- Needed: 400 a year, one for each robot arm.
- When the elbow folds shut too far, this piece carries the crash buffer that meets the other arm.
- It stands on a cast post of the forearm. The post's end face, the datum, is 60 mm square, with four M12 threads on a 34 mm square about its middle.
- The buffer is 63 mm in diameter and has an M12 stud 22 mm long. Its axis lies 60 mm out from the post's face, square to the post's axis. Its seat is 30 mm to the side of that axis.
- The buffer folds at 40 kN, pushing straight along its own axis.
- The buffer is renewed after a crash; this piece should stay.
- Dust and hose water reach it.

A crash puts 40 kN on the piece 60 mm from its foot, which is 2.4 kN m at the post. A length of 60 mm square S355 bar continues the post's own section and offers the buffer a flat seat 30 mm from the axis, with no milling. It is sawn to 92 mm, drilled in a jig and painted.

- **Length:** the buffer spans 28.5 to 91.5 mm from the post, so 92 mm just backs its foot along the bar. Across the bar the foot stands over by 1.5 mm at each side.
- **Strength:** with the four holes taken off, the section at the post sees about 79 MPa.
- **Screws:** four 13.5 mm holes run the full length for M12 screws. The outer pair takes about 24 kN each from the moment. Friction may not hold all of the 40 kN, so the bar can shift within its holes' play in a crash.
- **Buffer thread:** M12, blind, between the long holes, with about 4 mm of steel on each side.

CAD program (build123d, mm):

```python
"""Elbow stop. The origin is the middle of the free end, where the screws' heads lie; the post's face is at x = 92, and the buffer's seat at x = 32, z = 30."""

import math
from collections import namedtuple
from build123d import *

X, Y, Z = Vector(1, 0, 0), Vector(0, 1, 0), Vector(0, 0, 1)
EYE = "eye"  # an outline's node is (a, b, corner radius), or (a, b, radius, EYE): a circle that the outline wraps
LEAD_IN = 0.8  # chamfer at the mouth of every seat that fits
EDGE_BREAK = 0.5  # chamfer on cut edges that a hand meets
METRIC = {3: (0.5, 3.4, 5.5, 2.5), 4: (0.7, 4.5, 7, 3), 5: (0.8, 5.5, 8.5, 4), 6: (1, 6.6, 10, 5), 8: (1.25, 9, 13, 6),
          10: (1.5, 11, 16, 8), 12: (1.75, 13.5, 18, 10), 16: (2, 17.5, 24, 14), 20: (2.5, 22, 30, 17)}
TAP_DRILL = {3: 2.5, 4: 3.3, 5: 4.2, 6: 5, 8: 6.8, 10: 8.5, 12: 10.2, 16: 14, 20: 17.5}
Seat = namedtuple("Seat", "at up d high cored fit beyond", defaults=(0, False, 0))  # a milled round: floor, open side, diameter, height, the cast hole in it; beyond: not used here
Groove = namedtuple("Groove", "at up d wide")  # in a bore: its lower flank, the side that the cutter comes from
Rim = namedtuple("Rim", "at up d inside", defaults=(False,))  # a round edge that is broken: that of a faced boss, or a recess's mouth
Drill = namedtuple("Drill", "at along d depth thread tapped pitch sink", defaults=(0, 0, 0, 0))
Screws = namedtuple("Screws", "d length grip spots along kind", defaults=("ISO4762",))  # spots: under the heads; grip: from there to the tapped piece


def polar(r, angle, y=0):
    """A point of the side view, at an angle above +x."""
    return Vector(r * math.cos(math.radians(angle)), y, r * math.sin(math.radians(angle)))


def point(place, *xyz):
    return (place * Pos(Vector(*xyz))).position


def way(place, direction):
    return point(place, direction) - place.position


def facing(at, z_dir, x_dir=None):
    x_dir = x_dir or (X if abs(Vector(z_dir).X) < 0.9 else Z)
    return Location(Plane(at, x_dir=x_dir - Vector(z_dir) * x_dir.dot(Vector(z_dir)), z_dir=z_dir))


BUFFER_STUD = (12, 22)
STOP_BAR, STOP_BAR_L, STOP_BAR_OVER, STOP_BAR_HOLE = 60, 92, 32, 17
SHUT_BUFFER = facing((268, -206, 90), -polar(1, 73), Y)
STOP_BAR_PLACE = SHUT_BUFFER * Pos(-STOP_BAR_OVER, 0, -STOP_BAR / 2)


def outline(nodes, grow=0.0):
    """A closed wire of lines and tangent arcs through nodes that run counter-clockwise, moved outward by grow."""
    unit = lambda a: Vector(math.cos(a), math.sin(a))
    spots = [(Vector(n[0], n[1]), n[2] if EYE in n else 0) for n in nodes]
    normals = [math.atan2((b - a).Y, (b - a).X) - math.acos((ra - rb) / (b - a).length) for (a, ra), (b, rb) in zip(spots, spots[1:] + spots[:1])]
    bends = []
    for node, (centre, r), before, after in zip(nodes, spots, normals[-1:] + normals, normals):
        turn = (after - before) % math.tau
        if not r:
            turn -= math.tau * (turn > math.pi)
            r = math.copysign(node[2], turn)
            centre -= unit(before + turn / 2) * ((r or -grow) / math.cos(turn / 2))
        bends.append([centre + unit(before + turn * f) * (r + grow) for f in (0, 0.5, 1)] if r else [centre])
    edges = []
    for bend, following in zip(bends, bends[1:] + bends[:1]):
        if len(bend) > 1:
            edges.append(Edge.make_three_point_arc(*bend))
        edges.append(Edge.make_line(bend[-1], following[0]))
    return Wire(edges)


def box_nodes(a0, b0, a1, b1, r=0):
    return [(a0, b0, r), (a1, b0, r), (a1, b1, r), (a0, b1, r)]


def slab(plane, nodes, start, end, edge=(0, 0), grow=0.0, to=None, draft=0, parting=None):
    """An outline drawn out along a plane's normal, to another outline if given, with rounded end edges, and draft away from a parting."""
    parting = start if parting is None else parting
    levels = sorted({start, end, *([parting] if draft and min(start, end) < parting < max(start, end) else [])}, reverse=start > end)
    wires = [plane.offset(h) * outline(to if to and h == end else nodes, grow - abs(h - parting) * math.tan(math.radians(draft))) for h in levels]
    solid = Solid.make_loft(wires, ruled=True) if to or draft else Solid.extrude(Face(wires[0]), plane.z_dir * (end - start))
    for h, r in zip((start, end), edge):
        if r:
            solid = solid.fillet(r, [e for e in solid.edges() if all(abs(plane.to_local_coords(e @ t).Z - h) < 1e-3 for t in (0, 0.5))])
    return solid


def across(nodes, x0, x1, **more):
    """A slab with its outline in y and z."""
    return slab(Plane.YZ, nodes, x0, x1, **more)


def lathed(nodes, place=Location()):
    """A section of (radius, z, corner radius) revolved about a place's z."""
    return Solid.revolve(Plane.XZ * Face(outline([(*n, 0)[:3] for n in nodes])), 360, Axis.Z).moved(place)


def rod(at, along, d, length, edge=0, draft=0):
    """A round boss from a point, its far edge rounded."""
    return lathed([(0, 0), (d / 2, 0), (d / 2 - length * math.tan(math.radians(draft)), length, edge), (0, length)], facing(at, along))


def room_of(feature):
    """What a seat, a groove, a broken edge or a drilled hole takes away."""
    if isinstance(feature, Rim):
        r, out = feature.d / 2, -1 if feature.inside else 1
        return lathed([(r + out * EDGE_BREAK, -2 * EDGE_BREAK), (r + out * EDGE_BREAK, EDGE_BREAK), (r - out * 2 * EDGE_BREAK, EDGE_BREAK)][::out], facing(feature.at, feature.up))
    if isinstance(feature, Groove):
        return rod(feature.at, feature.up, feature.d, feature.wide)
    if isinstance(feature, Seat):
        r, high = feature.d / 2, feature.high
        mouth = [(r, high - LEAD_IN), (r + LEAD_IN, high)] if feature.fit else [(r, high)]
        return lathed([(0, 0), (r, 0), *mouth, (0, high)], facing(feature.at, feature.up))
    r, major = feature.d / 2, feature.thread / 2
    mouth = [(major, 0), (major, feature.tapped), (r, feature.tapped)] if major else [(feature.sink / 2, 0), (r, feature.sink / 2 - r)] if feature.sink else [(r, 0)]
    return lathed([(0, 0), *mouth, (r, feature.depth), (0, feature.depth + 0.6 * r)], facing(feature.at, feature.along))


def machined(blank, *features):
    """A blank with its seats milled and its holes drilled."""
    with BuildPart() as piece:
        add(blank)
        for group in features:
            add([room_of(f) for f in group], mode=Mode.SUBTRACT)
    return piece.part


def thread(at, along, d, tapped, pitch=0):
    """A blind tapped hole, drilled three pitches deeper; a fine pitch is named."""
    return Drill(Vector(at), along, d - pitch if pitch else TAP_DRILL[d], tapped + math.ceil(3 * (pitch or METRIC[d][0])), d, tapped, pitch)


def clear(screws, before=0, past=1):
    sink = 2.24 * screws.d + 0.1 if screws.kind == "ISO10642" else 0
    return [Drill(p - screws.along * before, screws.along, METRIC[screws.d][1], before + screws.grip + past, sink=sink) for p in screws.spots]


def within(place, screws):
    """Screws as they lie in the coordinates of a piece that stands at a place."""
    back = place.inverse()
    return screws._replace(spots=[point(back, p) for p in screws.spots], along=way(back, screws.along))


STOP_BAR_SCREWS = Screws(12, 120, STOP_BAR_L, [point(STOP_BAR_PLACE, 0, a * STOP_BAR_HOLE, b * STOP_BAR_HOLE) for a in (-1, 1) for b in (-1, 1)], Y)


def port(place, size, through=0):
    """The tapped hole for a stud that stands at a place: blind, or drilled on through so much metal."""
    d, length, pitch = (*size, 0)[:3]
    hole = thread(place.position, way(place, -Z), d, length + math.ceil(2 * (pitch or METRIC[d][0])), pitch)
    return hole._replace(depth=through) if through else hole


STOP_BAR_SECTION = box_nodes(-STOP_BAR / 2, -STOP_BAR / 2, STOP_BAR / 2, STOP_BAR / 2, 3)
STOP_BAR_HOLES = [*clear(within(STOP_BAR_PLACE, STOP_BAR_SCREWS)), port(STOP_BAR_PLACE.inverse() * SHUT_BUFFER, BUFFER_STUD)]

result = machined(across(STOP_BAR_SECTION, 0, STOP_BAR_L), STOP_BAR_HOLES)
```
